Each side of a robot cart has a 5 kg battery that slides in from the side and sticks out of the frame. A removable holder must keep it in.

Datums are the frame's outer face, the battery's front face and its base:

- The battery stands out 49 mm. It is 76 mm deep, with 2 mm of play behind. A foam pad, 5 mm thick when squeezed, lies on its end.
- Front fixing: two M6 nuts in the frame's face, 15 mm ahead of the battery's front.
- Rear fixing: two M6 threads in a plate that stands 6 mm out from the frame, 93 mm behind the battery's front.
- Both pairs are 21 mm apart, centred 41.5 mm up.
- Under the rear pair, 15 mm up, the plate has a screw with a 10.5 mm head, which must stay clear.
- Sideways load: 100 N, about 2 g.
- Room: 98 mm outward.
- One design for both sides; 100 a year.

A strap bent like a hat reaches round the battery's end and lands on both fixings. I laser-cut it from 2 mm aluminium 5052 and bend it four times, 2 mm inside radius. The two screw tabs differ by 6 mm in depth, because the rear one lies on the plate.

Inside it is 78 mm wide, the battery with its play, and 54 mm deep from the frame, which squeezes the pad to 5 mm. It reaches 56 mm out.

The strap is 41 mm wide, so its lower edge clears the screw head on the plate by 0.75 mm. With 100 N in the middle of its 80 mm end, taken as hinged at the corners, the stress is 100 x 80 / 4 / (41 x 2² / 6) = 73 MPa, well below the sheet's yield of about 190.

The 6.6 mm holes are drilled after bending, so errors in the bends don't shift them. They lie evenly about the middle of the width, so the strap turned over fits the other side. It is tumbled and anodised.

The part in CadQuery (millimetres):

```python
"""Battery strap.

The frame's outer face is at x = 132 and the battery's front at y = 45.
z = 0 is the middle of the strap's width, 41.5 above the battery's base.
"""

import cadquery as cq

CLEARANCE = {2: 2.4, 2.5: 2.9, 3: 3.4, 4: 4.5, 5: 5.5, 6: 6.6}
BAR = 30
HALF = BAR / 2
UPRIGHT_X = 117
FRONT_Y = 30
FRAME_OUT = UPRIGHT_X + HALF
BATTERY_L = 181
BATTERY_W = 76
BATTERY_FRONT = FRONT_Y + HALF
BATTERY_PLAY = 2  # behind the battery, as batteries differ by a millimetre
BATTERY_REAR = BATTERY_FRONT + BATTERY_W + BATTERY_PLAY
BATTERY_BAR_Y = BATTERY_REAR + HALF
PAD_SQUEEZED = 5
STRAP_END = BATTERY_L + PAD_SQUEEZED
STRAP_T, STRAP_W, STRAP_Z, STRAP_TAB, STRAP_SCREWS = 2, 41, 82.5, 26, 21
MOTOR_PLATE_T = 6


def upright_edges(body, points):
    """The edges along z that pass through the points of the section."""
    return body.newObject(
        [body.edges(cq.selectors.NearestToPointSelector((x, y, 0))).val() for x, y in points]
    )


STRAP_MIDDLE = [
    (FRAME_OUT + STRAP_T / 2, BATTERY_FRONT - STRAP_TAB),
    (FRAME_OUT + STRAP_T / 2, BATTERY_FRONT - STRAP_T / 2),
    (STRAP_END + STRAP_T / 2, BATTERY_FRONT - STRAP_T / 2),
    (STRAP_END + STRAP_T / 2, BATTERY_REAR + STRAP_T / 2),
    (FRAME_OUT + MOTOR_PLATE_T + STRAP_T / 2, BATTERY_REAR + STRAP_T / 2),
    (FRAME_OUT + MOTOR_PLATE_T + STRAP_T / 2, BATTERY_REAR + STRAP_TAB),
]
STRAP_ZS = (STRAP_Z - STRAP_SCREWS / 2, STRAP_Z + STRAP_SCREWS / 2)

# The two sides of the sheet, half its thickness to the left and right of the middle line
lefts = [(-1, 0), (-1, 1), (-1, 1), (-1, -1), (-1, -1), (-1, 0)]
left, right = [
    [(x + side * dx * STRAP_T / 2, y + side * dy * STRAP_T / 2) for (x, y), (dx, dy) in zip(STRAP_MIDDLE, lefts)]
    for side in (1, -1)
]
inner_bends = [right[1], left[2], left[3], right[4]]
outer_bends = [left[1], right[2], right[3], left[4]]

strap = cq.Workplane("XY").polyline(left + right[::-1]).close().extrude(STRAP_W / 2, both=True)
strap = upright_edges(strap, inner_bends).fillet(STRAP_T)
strap = upright_edges(strap, outer_bends).fillet(2 * STRAP_T)

for (x, _), y in ((STRAP_MIDDLE[0], FRONT_Y), (STRAP_MIDDLE[-1], BATTERY_BAR_Y)):
    screws = (
        cq.Workplane("YZ", origin=(x + STRAP_T / 2, 0, 0))
        .pushPoints([(y, z - STRAP_Z) for z in STRAP_ZS])
        .circle(CLEARANCE[6] / 2)
        .extrude(-STRAP_T)
    )
    strap = strap.cut(screws)

result = strap
```
